A lithium battery pack lies on a flat shelf in an underwater vehicle, and two hold-downs keep it there when the vehicle rolls or is set down hard. One of them is needed. Datum: the shelf's top face, on the pack's centreline.

- Pack: 136 mm wide, 74 mm high, 5.9 kg, in a soft plastic sleeve.
- Shelf: 178 mm wide, with M4 threads 82 mm either side of centre.
- Another shelf hangs with its underside 86 mm up. Between the two, a power lead 11 mm thick runs along the pack, its centre 88 mm to one side and 68 mm up.
- Load: three times the pack's weight, upside down, shared by two hold-downs: 87 N each.
- The pack must come out with one screwdriver or key.
- Dry air; 12 a year.

Eighty-seven newtons is little, so a thin band over the pack is enough. It is a hat-shaped strip, 25 mm wide and 2 mm thick, laser-cut with its holes and bent four times on the press brake. Its top reaches 76 mm and leaves 10 mm under the next shelf. That is too little for the 11 mm lead, which passes beside the hat instead, 12 mm clear of it. It is also too little to lift the hat off, which must rise 74 mm to clear the pack: the shelf is first taken out of its rack, and then one key undoes both hold-downs.

The alloy is 5052-H32 because the inner bend radius is 2 mm, equal to the thickness. 6061-T6 tends to crack at that radius.

Inside, the hat is 137 mm wide, 0.5 mm clear of the pack on each side, and 74 mm high, so it rests on the pack's top. The feet run out to 89 mm, level with the shelf's edge. Their 4.5 mm holes at 82 mm sit far enough from the bend for a screw head to lie flat. Tumbling takes the burr off the edges that touch the sleeve.

The part in OpenSCAD (millimetres):

```openscad
// Battery strap.

$fn = 96;
eps = 0.01;

BATTERY = [310, 136, 74];
BAND_T = 2;
BAND_W = 25;
BAND_HALF = 89;
BAND_HOLE_Y = 82;
CLEAR = 4.5;  // M4

BAND_INSIDE = BATTERY[1] / 2 + 0.5;

inside = BAND_INSIDE;
outside = BAND_INSIDE + BAND_T;
top = BATTERY[2];

// Points of a quarter turn, from one angle to the other.
function arc(centre, r, from, to) =
    let (steps = $fn / 4)
    [for (i = [0:steps])
        let (a = from + (to - from) * i / steps)
        centre + r * [cos(a), sin(a)]];

module half_hat() {
    upper = [inside - BAND_T, top - BAND_T];
    lower = [outside + BAND_T, 2 * BAND_T];
    polygon(concat(
        [[-eps, top]],
        arc(upper, BAND_T, 90, 0),
        arc(lower, 2 * BAND_T, 180, 270),
        [[BAND_HALF, 0], [BAND_HALF, BAND_T]],
        arc(lower, BAND_T, 270, 180),
        arc(upper, 2 * BAND_T, 0, 90),
        [[-eps, top + BAND_T]]
    ));
}

module hat() {
    half_hat();
    mirror([1, 0]) half_hat();
}

module strap() {
    difference() {
        rotate([90, 0, 90])
            linear_extrude(height = BAND_W, center = true)
                hat();
        for (side = [-1, 1])
            translate([0, side * BAND_HOLE_Y, -eps])
                cylinder(d = CLEAR, h = BAND_T + 2 * eps);
    }
}

strap();
```
